Inner floor of a servo gearbox, greased; 100,000 a year. Datum: case joint z = 0, case centre x = 0.

- Pockets 37.8 × 17.8 hold it, 1.2 deep below the joint and 1.0 above. Eight crush ribs in the upper one press 0.04 into its edge. Screws pass: Ø2 at ±17.5/±7.5, Ø1.6 at 3.8/±7.8.
- Motor, x −10, face at z −1.2: pilot Ø4.5 × 1.2, M1.6 screws at y ±5.2, pinion Ø3.54 up to z 3.
- Its wheel, Ø15.66 about x −1, runs at z 1.35 to 2.35.
- Pin bushes Ø4.5 × 1.7, tops at z 1.3 (x −1) and 5.9 (x −10). A gear Ø15.06 with a Ø7.4 hollow turns round the second, its underside at z 2.7.
- Bearing 6 × 12 × 3, x 10, from z 3: 300 N sideways.
- Sensor under it, face at z −1.2: collar Ø5.6 × 0.8, shaft Ø3, ears 3.4 below the face, 1.7 screws at y ±6.5.
- Gears push the deck along y with 150 N. The cover's corner bosses leave 11.58 between them at each end.

Every gear centre depends on this part, so one moulding holds them all. PA6-GF30 is stiff enough, and a two-plate mould makes it.

The plate is 2.2 thick and fills both pockets, with 0.15 play a side to their walls; in the upper one the ribs take it up and centre the cover. A hood Ø6.8 covers the motor pinion and carries the upper bush. It is open towards the wheel, and the mould's core forms that opening through the plate, so no slide is needed.

The bearing sits on a post Ø5.98 with a 3.3 bore for the sensor's shaft. At 300 N its root sees 300 × 1.5 / 19 mm³ = 24 MPa in bending, before the notch effect of the 0.1 radius. Below that a cone widens from Ø7.6 to Ø11. A flat 3 from the post's axis lets the wheel pass with 0.17.

A key at each end is 11.62 wide, 0.02 tight a side between the bosses, and passes the 150 N to the cover. Two bosses underneath reach down to the sensor's ears.

CAD program (FreeCAD, mm):

```python
"""Gear deck."""

import math
import FreeCAD as App
import Part
from FreeCAD import Vector

case_l = 40
case_w = 20
cover_h = 12.5
wall, draft, lead_in, inside_r = 1.1, 0.5, 0.3, 0.3
room_l = case_l - 2 * wall
room_w = case_w - 2 * wall
register_play = 0.15  # a side: room for the mouldings' scatter and swelling
spigot_l, spigot_w = room_l - 2 * register_play, room_w - 2 * register_play
screw_x, screw_y = 17.5, 7.5
top_screw_x, top_screw_y = 3.8, 7.8  # one at each long side of the case
# Gears as (module, teeth)
motor_pinion, first_wheel = (0.3, 9), (0.3, 51)  # 0.3 is the finest hob
third_pinion, output_wheel = (0.5, 11), (0.5, 33)


def centres(pinion, wheel):
    return pinion[0] * (pinion[1] + wheel[1]) / 2


output_x = 10
centre_x = output_x - centres(third_pinion, output_wheel)
motor_x = centre_x - centres(motor_pinion, first_wheel)  # the end pin stands over the motor
deck_t, deck_sunk = 2.2, 1.2
deck_top = deck_t - deck_sunk
deck_notch_d = 2.4
sprue_x, sprue_d, sprue_taper = 2.6, 2.4, 1  # the sprue's stub hangs free between motor seat and potentiometer, so no scar lies on the register
hood_d, hood_roof, hood_top, hood_open = 6.8, 3.4, 5.7, 0.9
post_bore, post_shoulder_d, post_foot_d, post_root_r = 3.3, 7.6, 11, 0.1  # the root's radius stays inside the bearing's corner
pot_boss_d, pot_pilot_d, pot_collar_play = 3.4, 1.35, 0.1
deck_bush_d, deck_bush_length = 4.5, 1.7
bush_press = 0.04
bush_chamfer = 0.15
collar_d, collar_top, bush_proud = 6.8, 1.2, 0.1
centre_bush_z = collar_top + bush_proud - deck_bush_length
end_bush_z = hood_top + 2 * bush_proud - deck_bush_length
lower_bearing_bore, lower_bearing_width = 6, 3
bearing_slip = 0.02
bearing_relief = 0.4
skirt_z = 3
post_d, post_top = lower_bearing_bore - bearing_slip, skirt_z + lower_bearing_width
top_hole_d = 1.8
ceiling = cover_h - wall
corner_boss_r = 1.8
key_x, key_t, key_press, low_key_h, high_key_h = 18, 1.1, 0.02, 1.4, 2.8
key_w = 2 * (screw_y - corner_boss_r + (ceiling - deck_top) * math.tan(math.radians(draft)) + key_press)
motor_bush_d = 4.5
motor_screw_y = 5.2
pot_collar_d = 5.6
pot_collar_h = 0.8
pot_screw_y = 6.5
pot_ear_z = 3.4

up, down = Vector(0, 0, 1), Vector(0, 0, -1)


def turned(points, x=0):
    """A turned piece about the vertical axis at x, from the (diameter, z) points of its half section."""
    corners = [Vector(-d / 2, 0, z) for d, z in points]
    section = Part.Face(Part.makePolygon(corners + corners[:1]))
    return section.revolve(Vector(0, 0, 0), up, 360).translated(Vector(x, 0, 0))


def band(d, z0, z1, low, high):
    """(diameter, z) points of one outside diameter with its chamfers; negative chamfers open a bore's mouth."""
    start = [(d - 2 * low, z0), (d, z0 + abs(low))] if low else [(d, z0)]
    end = [(d, z1 - abs(high)), (d - 2 * high, z1)] if high else [(d, z1)]
    return start + end


def tapered_pin(d, height, taper, base, direction):
    """A round boss that narrows away from its base."""
    return Part.makeCone(d / 2, d / 2 - height * math.tan(math.radians(taper)), height, base, direction)


def circles(shape, d, z):
    """The shape's circular edges of diameter d at height z."""
    return [
        e for e in shape.Edges
        if isinstance(e.Curve, Part.Circle) and abs(e.Curve.Radius - d / 2) < 0.001 and abs(e.CenterOfMass.z - z) < 0.01
    ]


def hood_window():
    """Where the hood stands open toward the first wheel, about the motor's axis."""
    outer_r = hood_d / 2 + 0.3
    bush_r = (motor_bush_d + bearing_slip) / 2
    outer_y = math.sqrt(outer_r**2 - hood_open**2)
    bush_y = math.sqrt(bush_r**2 - hood_open**2)
    a, b = Vector(hood_open, -outer_y, 0), Vector(hood_open, outer_y, 0)
    c, d = Vector(hood_open, bush_y, 0), Vector(hood_open, -bush_y, 0)
    return Part.Face(Part.Wire([
        Part.Arc(a, Vector(outer_r, 0, 0), b).toShape(),
        Part.LineSegment(b, c).toShape(),
        Part.Arc(c, Vector(-bush_r, 0, 0), d).toShape(),
        Part.LineSegment(d, a).toShape(),
    ]))


def key(x, height):
    """A drafted key on the deck, with lead-ins at both ends."""
    inset = height * math.tan(math.radians(draft))
    outlines = []
    for z, off in ((deck_top, 0), (deck_top + height, inset)):
        dx, dy = key_t / 2 - off, key_w / 2 - off
        outlines.append(Part.makePolygon([
            Vector(x - dx, -dy, z), Vector(x + dx, -dy, z), Vector(x + dx, dy, z), Vector(x - dx, dy, z), Vector(x - dx, -dy, z),
        ]))
    body = Part.makeLoft(outlines, True, True)
    ends = [
        e for e in body.Edges
        if e.CenterOfMass.z > deck_top + height - 0.01 and abs(e.CenterOfMass.y) > key_w / 2 - inset - 0.01
    ]
    return body.makeChamfer(lead_in, ends)


def bearing_post():
    """A conical foot braces the post and carries the bearing's inner ring; its flat lets the first wheel pass."""
    foot = [(post_foot_d, deck_top), *band(post_shoulder_d, skirt_z - bearing_relief, skirt_z, 0, 0)]
    seat = band(post_d, skirt_z, post_top, 0, lead_in)
    post = turned([(0, deck_top), *foot, *seat, (0, post_top)])
    post = post.makeFillet(post_root_r, circles(post, post_d, skirt_z))
    beyond_flat = Part.makeBox(
        post_foot_d, post_foot_d, post_top, Vector(-lower_bearing_bore / 2 - post_foot_d, -post_foot_d / 2, 0)
    )
    return post.cut(beyond_flat)


deck = Part.makeBox(spigot_l, spigot_w, deck_t, Vector(-spigot_l / 2, -spigot_w / 2, -deck_sunk))
notch = Part.makeBox(2 * deck_notch_d, 2 * deck_notch_d, deck_t, Vector(-deck_notch_d, -deck_notch_d, -deck_sunk))
notch = notch.makeFillet(deck_notch_d / 2, [e for e in notch.Edges if abs(e.CenterOfMass.z - (deck_t / 2 - deck_sunk)) < 0.01])
notch_x, notch_y = screw_x + deck_notch_d / 2, screw_y + deck_notch_d / 2
notches = [notch.translated(Vector(sx * notch_x, sy * notch_y, 0)) for sx in (-1, 1) for sy in (-1, 1)]
slot_r = top_hole_d / 2
slot_start = Vector(top_screw_x - slot_r, top_screw_y, -deck_sunk)
slot_end = Vector(top_screw_x + slot_r, top_screw_y, -deck_sunk)
slot_arc = Part.Arc(slot_start, Vector(top_screw_x, top_screw_y - slot_r, -deck_sunk), slot_end).toShape()
slot_sides = Part.makePolygon([
    slot_end, Vector(slot_end.x, spigot_w, -deck_sunk), Vector(slot_start.x, spigot_w, -deck_sunk), slot_start,
])
slot = Part.Face(Part.Wire([slot_arc] + slot_sides.Edges)).extrude(Vector(0, 0, deck_t))
deck = deck.cut(notches + [slot, slot.mirror(Vector(0, 0, 0), Vector(0, 1, 0))])
rim = [
    e for e in deck.Edges
    if abs(e.CenterOfMass.z + deck_sunk) < 0.01
    and (abs(e.CenterOfMass.y) > spigot_w / 2 - 0.01 or abs(e.CenterOfMass.x) > spigot_l / 2 - 0.01)
]
deck = deck.makeChamfer(lead_in, rim)

# Hood over the motor pinion; it carries the end pin
deck = deck.fuse(tapered_pin(hood_d, hood_top - deck_top, draft, Vector(motor_x, 0, deck_top), up)).removeSplitter()
deck = deck.makeFillet(inside_r, circles(deck, hood_d, deck_top))
window = hood_window().extrude(Vector(0, 0, hood_roof + deck_sunk))
deck = deck.cut(window.translated(Vector(motor_x, 0, -deck_sunk)))

# Keys between the cover's corner bosses, with their lead-ins
for x, height in ((-key_x, low_key_h), (key_x, high_key_h)):
    deck = deck.fuse(key(x, height)).removeSplitter()

# Hollow post of the lower bearing, blended into the plate
deck = deck.fuse(bearing_post().translated(Vector(output_x, 0, 0))).removeSplitter()
foot_edges = [
    e for e in deck.Edges
    if all(abs(v.Z - deck_top) < 0.01 and math.hypot(v.X - output_x, v.Y) < post_foot_d / 2 + 0.01 for v in e.Vertexes)
]
deck = deck.makeFillet(inside_r, foot_edges)
collar = band(pot_collar_d + pot_collar_play, -deck_sunk, pot_collar_h + 0.1 - deck_sunk, -lead_in, 0)
bore = [(0, -deck_sunk), *collar, *band(post_bore, collar[-1][1], post_top, 0, 0), (0, post_top)]
deck = deck.cut(turned(bore, output_x))

# Seats of the deck bushes; a collar lengthens the centre one
deck = deck.fuse(Part.makeCylinder(collar_d / 2, collar_top - deck_top, Vector(centre_x, 0, deck_top))).removeSplitter()
for x, floor, mouth in ((centre_x, centre_bush_z, collar_top), (motor_x, end_bush_z, hood_top)):
    seat = [(0, floor), *band(deck_bush_d - bush_press, floor, mouth, 0, -bush_chamfer), (0, mouth)]
    deck = deck.cut(turned(seat, x))

# Bosses of the potentiometer, holes of its screws and of the motor's
for y in (pot_screw_y, -pot_screw_y):
    deck = deck.fuse(tapered_pin(pot_boss_d, pot_ear_z, draft, Vector(output_x, y, -deck_sunk), down))
deck = deck.removeSplitter()
deck = deck.makeFillet(inside_r / 2, circles(deck, pot_boss_d, -deck_sunk))
for x, y, d in ((output_x, pot_screw_y, pot_pilot_d), (motor_x, motor_screw_y, top_hole_d)):
    for side in (1, -1):
        deck = deck.cut(Part.makeCylinder(d / 2, 2 * cover_h, Vector(x, side * y, -cover_h)))

# Stub of the sprue, cut level with the bosses
deck = deck.fuse(tapered_pin(sprue_d, pot_ear_z, sprue_taper, Vector(sprue_x, 0, -deck_sunk), down)).removeSplitter()

result = deck
Part.show(result)
```
